Please close the top of an electronics housing that hangs under a drone, in rain and rotor wash. Datum: the plane of the housing's mouth, at its centre.

The mouth is about 108 x 64 mm outside, with well-rounded corners and a printed wall 1.4 mm thick. At (±49, 0) the housing has 1.8 mm pilot holes, 7 mm deep, for 2.2 x 6.5 mm tapping screws with heads 4.2 mm across. Leads from the circuit board inside arch up to 4 mm above the mouth. Above, 45 mm are free, and a screwdriver reaches both screws from there.

Technicians take the cover off to reach the plugs, so it should find its place by itself and need few screws. It bears no load beyond a hand's grip. We need 120 a year.

The leads stand above the mouth, so a flat cover would pinch them. I make a shallow cap instead, 12 mm high with a 1.4 mm wall, which leaves over 6 mm above the leads. Its flanks carry on the housing's outline and round over to the top, so water runs off.

Sintered PA12 suits it: no tool for 120 a year, and lips and screw seats come free.

On each long side a lip, 30 mm long and 1.2 mm thick, reaches 2.5 mm down into the mouth with about 0.2 mm of play. The lips place the lid sideways, and the two end screws do the rest.

Each screw sits in a 5 mm well on a 2 mm seat. That puts the head down near the mouth's plane and leaves 4.5 mm of the screw to bite in the housing. 
There is no gasket, and from a cap that ended flush with the housing the water would run across an open joint with no overlap. So a skirt all round, 1.2 mm thick, hangs 6 mm below the mouth and 3 mm clear of the housing. Between wet walls 1 mm apart water can climb 15 mm, past any skirt that fits here; 3 mm apart it climbs 5 mm at most (2 x 0.072 N/m / (9,810 N/m³ x 0.003 m)) and stops short of the joint. The skirt makes the lid about 118 x 74 mm and 18 mm high over all, and ends 6 mm above the housing's roof.

Closed screw wells would hold water up to 6 mm deep. A drain slot 4 mm wide, too wide to stay full, leads from each well's seat out through the end flank, and the water leaves over the skirt. The lid so sheds rain and wash from above, but the joint isn't sealed against a hose from below.

CAD program (CadQuery, mm):

```python
"""Lid of the housing (the turret). A lip on each long side places it in the mouth, whose plane is z = 58 here.
A skirt carries the rain past the joint."""

import math
import cadquery as cq

SKIN_T = 1.4
TURRET = [(36, -56, 56, 33, 6, 6), (48, -55, 55, 33, 6, 6), (59, -54, 54, 32, 6, 6), (67, -51, 51, 30, 6, 6), (70, -46, 46, 26, 6, 6)]
LID_Z, LID_LIP, LID_SEAT, LID_SCREWS = 58, 2.5, 2, (-49, 49)
RELEASE_HOLE = 2.4
SKIRT_T, SKIRT_GAP, SKIRT_DROP = 1.2, 3, 6  # water can't climb so wide a gap as far as the joint
DRAIN_W = 4
Y = cq.Vector(0, 1, 0)


def slab(xs, ys, zs):
    centre = tuple(sum(pair) / 2 for pair in (xs, ys, zs))
    return cq.Workplane("XY", origin=centre).box(*(abs(b - a) for a, b in (xs, ys, zs)))


def both(half):
    return -half, half


def ring(z, front, rear, half, front_n, rear_n, slope=0, inset=0):
    """Points round a plan outline: fullness 2 is an ellipse, 6 nearly a rectangle."""
    points, count = [], 32
    for k in range(count):
        c, s = math.cos(2 * math.pi * k / count), math.sin(2 * math.pi * k / count)
        n = rear_n if c > 0 else front_n
        r = (abs(c) ** n + abs(s) ** n) ** (-1 / n)
        x = (front + rear) / 2 + ((rear - front) / 2 - inset) * r * c
        points.append(cq.Vector(x, (half - inset) * r * s, z + x * math.tan(math.radians(slope))))
    return points


def closed(points):
    return cq.Wire.assembleEdges([cq.Edge.makeSpline(points, periodic=True, parameters=list(range(len(points) + 1)))])


def faired(rows):
    """Rows at even steps, on curves that pass through the given ones and don't overshoot."""
    steps = [math.hypot(b[0] - a[0], max(abs(v - u) for u, v in zip(a[1:4], b[1:4]))) for a, b in zip(rows, rows[1:])]
    rates = [[(v - u) / step for u, v in zip(a, b)] for a, b, step in zip(rows, rows[1:], steps)]
    slopes = [rates[0], *([2 * p * q / (p + q) if p * q > 0 else 0 for p, q in zip(a, b)] for a, b in zip(rates, rates[1:])), rates[-1]]
    count, out = math.ceil(sum(steps) / min(steps)), []
    for i in range(count + 1):
        run, k = i * sum(steps) / count, 0
        while k < len(steps) - 1 and run > steps[k]:
            run, k = run - steps[k], k + 1
        t = run / steps[k]
        out.append([(1 + 2 * t) * (1 - t) ** 2 * a + t * t * (3 - 2 * t) * b + steps[k] * t * (1 - t) * ((1 - t) * p - t * q)
                    for a, b, p, q in zip(*rows[k:k + 2], *slopes[k:k + 2])])
    return out


def skin(rows, wall=0):
    """The solid through the rows, or the room that a wall leaves inside it."""
    rings, wires = [ring(*row) for row in faired(rows)], []
    for i, points in enumerate(rings):
        below, above, count = rings[max(i - 1, 0)], rings[min(i + 1, len(rings) - 1)], len(points)
        normals = [(points[(k + 1) % count] - points[k - 1]).cross(above[k] - below[k]).normalized() for k in range(count)]
        if i in (0, len(rings) - 1):
            cap = (points[0] - points[count // 2]).cross(Y).normalized() * (1 if i else -1)
            normals = [(normal + cap) * (1 / (1 + normal.dot(cap))) for normal in normals]
        wires.append(closed([at - normal * wall for at, normal in zip(points, normals)]))
    return cq.Workplane(obj=cq.Solid.makeLoft(wires))


top, half = TURRET[-1][0], TURRET[2][3]
wide = both(2 * top)

room = skin(TURRET, SKIN_T)
for x in LID_SCREWS:
    room = room.cut(slab((x - math.copysign(3.8, x), 1.2 * x), both(3.8), (LID_Z, top)))

# between the skirt and the housing
gap = skin(TURRET, -SKIRT_GAP).intersect(slab(wide, wide, (0, LID_Z)))

skirt = (
    skin(TURRET, -SKIRT_GAP - SKIRT_T)
    .intersect(slab(wide, wide, (LID_Z - SKIRT_DROP, LID_Z + SKIRT_T)))
    .cut(gap)
    .cut(skin(TURRET, SKIN_T / 2))  # its ledge is rooted in the cap's wall
)

part = skin(TURRET).cut(room).intersect(slab(wide, wide, (LID_Z, 2 * top))).union(skirt)
for side in (-1, 1):
    part = part.union(slab(both(15), (side * (half - SKIN_T - 1.3), side * (half - SKIN_T - 0.1)), (LID_Z - LID_LIP, LID_Z + 6)))
for x in LID_SCREWS:
    part = (
        part
        .cut(cq.Workplane("XY", origin=(x, 0, LID_Z)).circle(RELEASE_HOLE / 2).extrude(LID_SEAT))
        .cut(cq.Workplane("XY", origin=(x, 0, LID_Z + LID_SEAT)).circle(5 / 2).extrude(top))
        .cut(slab((x, 1.2 * x), both(DRAIN_W / 2), (LID_Z + LID_SEAT, top)))  # drains the well over the skirt
    )

result = part
```
